- Carries the driven end of a tether winch's drum on a boat's deck.
- Datum: the top of the winch's aluminium base plate, to which this part is welded upright.
- Drum axis: level, 315 mm above the datum.
- Bearing: a sealed two-bolt flange unit on the outer face, with M14 bolts 144 mm apart, level with the axis.
- Shaft: 48 mm in diameter where it passes this part. Drum and shaft are one welded piece and must lift out upward once the bearings are drawn off.
- Load: about 5.1 kN aft at the axis, from 1,900 N in the tether and 3.3 kN in a chain outboard of the bearing.
- Spray and standing salt water.
- One per winch, 20 a year.

A closed hole would trap the welded drum, so the plate has a slot, open at the top and 54 mm wide. The 48 mm shaft drops in with 3 mm to spare each side. The slot ends 27 mm below the axis, so the shaft never touches it; the bearing carries the load through two 15.5 mm holes beside it.

The part is a 10 mm 5052-H32 plate, laser-cut and welded to the base. It widens from 220 mm at the top to 430 mm at the foot. There the load bends it with 5.1 kN x 315 mm = 1.6 kN m, which gives about 5 MPa in its own plane. Thickness serves the bolts and sideways stiffness.

Two 110 mm holes low down save weight; even across them the stress stays near 8 MPa.

The model, in FreeCAD:

```python
"""Starboard cheek. The top of the base plate is z = 1940, the drum's axis is at x = 5240 and z = 2255; x runs aft, and the outer face is y = 5."""

import FreeCAD as App
import Part
from FreeCAD import Vector

Y = Vector(0, 1, 0)
CLEAR = {3: 3.4, 4: 4.5, 5: 5.5, 6: 6.6, 8: 9, 10: 11, 12: 13.5, 14: 15.5, 22: 22.5}  # ISO 273, except 22, which is for panel fittings
DECK_Z = 1930
WINCH_T = 10
WINCH_Z = DECK_Z + WINCH_T
DRUM_AT = (5240, 2255)
BEARING_BOLT = 72


def about(at, offsets):
    return [(at[0] + x, at[1] + z) for x, z in offsets]


DRUM_BOLTS = about(DRUM_AT, [(-BEARING_BOLT, 0), (BEARING_BOLT, 0)])


def cheek(edge, holes):
    points = [Vector(x, -WINCH_T / 2, z) for x, z in edge]
    plate = Part.Face(Part.makePolygon(points + points[:1])).extrude(Y * WINCH_T)
    corners = [e for e in plate.Edges if abs(e.CenterOfMass.y) < 0.01 and e.CenterOfMass.z > WINCH_Z + 1]
    plate = plate.makeFillet(15, corners)
    return plate.cut([Part.makeCylinder(d / 2, 2 * WINCH_T, Vector(x, -WINCH_T, z), Y) for (x, z), d in holes])


def drum_seat():
    """The edge and holes of a cheek round the slot that the drum's shaft drops into."""
    edge = [*about(DRUM_AT, [(110, 50), (27, 50), (27, -27), (-27, -27), (-27, 50), (-110, 50)]), (DRUM_AT[0] - 215, WINCH_Z)]
    return edge, [*[(at, CLEAR[14]) for at in DRUM_BOLTS], *[(at, 110) for at in about(DRUM_AT, [(-80, -195), (80, -195)])]]


edge, holes = drum_seat()

result = cheek([(DRUM_AT[0] + 215, WINCH_Z), *edge], holes)
Part.show(result)
```
